A small indoor robot turns by skidding, so its tyres must grip on smooth floors and carpet and stay on their rims.

The rim is 23 mm across. It reaches from 6 mm inside to 7 mm outside the wheel's middle plane, with a rib in the middle, 25.6 mm across and 7 mm wide. The tyre goes on by hand and isn't glued. The axle is 26 mm above the floor. On the inner side the robot's deck comes within 13 mm of the middle plane; on the outer side 7 mm is free, as the robot may be 160 mm wide.

A tyre normally carries 2.5 N, or 5 N when the other wheel of its side lifts, and then grips with up to 4 N. It turns at 87 rpm. We need 4,000 a year.

Natural rubber gives the grip and the stretch. At this volume I press it in a two-part mould, parted in the middle plane.

The outside diameter is 52 mm, from the axle height. The bore is 22 mm and its groove 24.6 mm, so both sit 1 mm stretched on the rim, 4 to 5 percent. The groove holds the rim's rib against side forces.

The tread has 24 lugs, 4.5 mm high. They taper to 2.2 x 6 mm at the tip, so they leave the mould easily. A notch splits each tip into two knobs.

The body is 14 mm wide. A ring-shaped hollow, 3.6 mm wide and 10.6 mm deep, opens toward the gearbox, where it isn't seen. It saves about 3.7 cm³ of rubber a tyre and lets the tread give, while 3.2 mm remains under the middle of the tread.

CAD program (CadQuery, mm):

```python
"""Tyre."""

import cadquery as cq

TYRE_D, TYRE_W, TYRE_ROOT_D, TYRE_STRETCH = 52, 14, 43, 1
HOLLOW_D, HOLLOW_W, HOLLOW_DEPTH = 33, 3.6, 10.6  # a ring-shaped hollow, open toward the gearbox
LUGS, LUG_FOOT_R, LUG_FOOT, LUG_TIP, LUG_NOTCH = 24, 18.5, (4.4, 11), (2.2, 6), (1.2, 3.2)  # round the tyre and across it; notch depth and width
RIM_D = 23
RIM_RIB_D, RIM_RIB_W = 25.6, 7  # lies in a groove in the tyre's bore

middle = (TYRE_ROOT_D - TYRE_W) / 2
tyre = cq.Workplane("XZ").moveTo(middle, 0).circle(TYRE_W / 2).revolve(360, (0, 0), (0, 1))

lug = (
    cq.Workplane("YZ")
    .workplane(offset=LUG_FOOT_R)
    .rect(*LUG_FOOT)
    .workplane(offset=TYRE_D / 2 - LUG_FOOT_R)
    .rect(*LUG_TIP)
    .loft(ruled=True)
)
notch = (  # the notch leaves two knobs on each lug
    cq.Workplane("XZ")
    .polyline([(TYRE_D / 2 - LUG_NOTCH[0], 0), (TYRE_D / 2, -LUG_NOTCH[1] / 2), (TYRE_D / 2, LUG_NOTCH[1] / 2)])
    .close()
    .extrude(LUG_FOOT[0], both=True)
)
lug = lug.cut(notch)
for i in range(LUGS):
    tyre = tyre.union(lug.rotate((0, 0, 0), (0, 0, 1), i * 360 / LUGS))

hollow = (
    cq.Workplane("XZ")
    .moveTo(HOLLOW_D / 2, -TYRE_W / 2)
    .slot2D(2 * HOLLOW_DEPTH, HOLLOW_W, 90)
    .revolve(360, (0, 0), (0, 1))
)
bore = cq.Workplane("XY").circle((RIM_D - TYRE_STRETCH) / 2).extrude(TYRE_W / 2, both=True)
groove = cq.Workplane("XY").circle((RIM_RIB_D - TYRE_STRETCH) / 2).extrude(RIM_RIB_W / 2, both=True)

result = tyre.cut(hollow).cut(bore).cut(groove)
```
